In a small shock absorber on a robot wheel, this piston damps the spring by forcing oil past itself. It runs in an aluminium tube of 10 mm bore, on a 3 mm steel rod, held between two spring clips 6 mm across whose facing sides are 3 mm apart. The stroke is up to 32 mm. The rod leaves the tube downward through a seal, and above the oil a little air is shut in, at atmospheric pressure with the rod out. The oil is silicone of 500 cSt, about 0.49 Pa s, and we want close to 150 N s/m in both directions, which is nearly half of critical for the loaded robot. It must not score the tube. Quantity: 2,400 a year.

Acetal slides on aluminium without scoring it and machines cleanly, so the piston is turned from acetal bar. The clips fix its thickness at 3 mm. It is 9.9 mm across, with 0.05 mm of gap all round, and its bore is 3.05 mm.

The damping comes from two drilled ports of 1.05 mm. At 0.1 m/s the piston sweeps 71.5 mm² × 0.1 m/s, half through each port. A port 3 mm long acts like one of 3.6 mm, since the oil also loses pressure at the hole's ends. The pressure is 128 × 0.49 × 0.0036 × 3.6×10⁻⁶ / (π × 1.05⁴ × 10⁻¹²) = 2.1×10⁵ Pa, or 0.21 MPa, and on 71.5 mm² that is about 15 N, or 150 N s/m. Ports of 1 mm would give 0.26 MPa, 18.5 N and 185 N s/m, over a fifth too stiff. Leakage round the rim is under 2% of the flow.

When the rod is pushed in, only the air above the oil drives it down through the ports. With the rod out that air has 0.1 MPa, so above about 0.05 m/s the oil parts below the piston and the force stays near 7 N. No size of port cures that. The cap's designer is therefore asked for a 2 mm rubber needle plug in the cap's floor, beside its eye, through which the air is charged to 0.3 MPa absolute with the rod out. That covers the 0.21 MPa and keeps the damping up to about 0.14 m/s. The charge pushes the rod out with 1.4 N, and as air seeps through rubber, the plug also serves to renew it. The brief has the air at atmospheric pressure, so the lead engineer must agree to the charge; without it the shock misses its damping in that direction.

The result goes with the fourth power of the port's diameter, so the holes are reamed and checked with a pin gauge: 0.02 mm on the diameter changes the damping by about 8%. A drill jig sets their places. They lie on a 7.4 mm circle, which leaves them 0.175 mm outside the clips; a covered port would stiffen the shock. The lower rim has a 0.3 mm chamfer.

CAD program (FreeCAD, mm):

```python
"""Shock piston."""

import FreeCAD as App
import Part
from FreeCAD import Vector

RUN_PLAY = 0.05
TUBE_BORE = 10
ROD_D = 3
PISTON_T = 3
PORT_D = 1.05  # reamed; 1 mm would damp over a fifth too hard
PORT_PCD = 7.4

piston = Part.makeCylinder((TUBE_BORE - 2 * RUN_PLAY) / 2, PISTON_T)
bottom = [e for e in piston.Edges if e.BoundBox.ZMax < 0.01]
piston = piston.makeChamfer(0.3, bottom)

holes = [Part.makeCylinder((ROD_D + RUN_PLAY) / 2, PISTON_T + 2, Vector(0, 0, -1))]
for x in (-PORT_PCD / 2, PORT_PCD / 2):
    # the oil's way past
    holes.append(Part.makeCylinder(PORT_D / 2, PISTON_T + 2, Vector(x, 0, -1)))

result = piston.cut(holes)
Part.show(result)
```
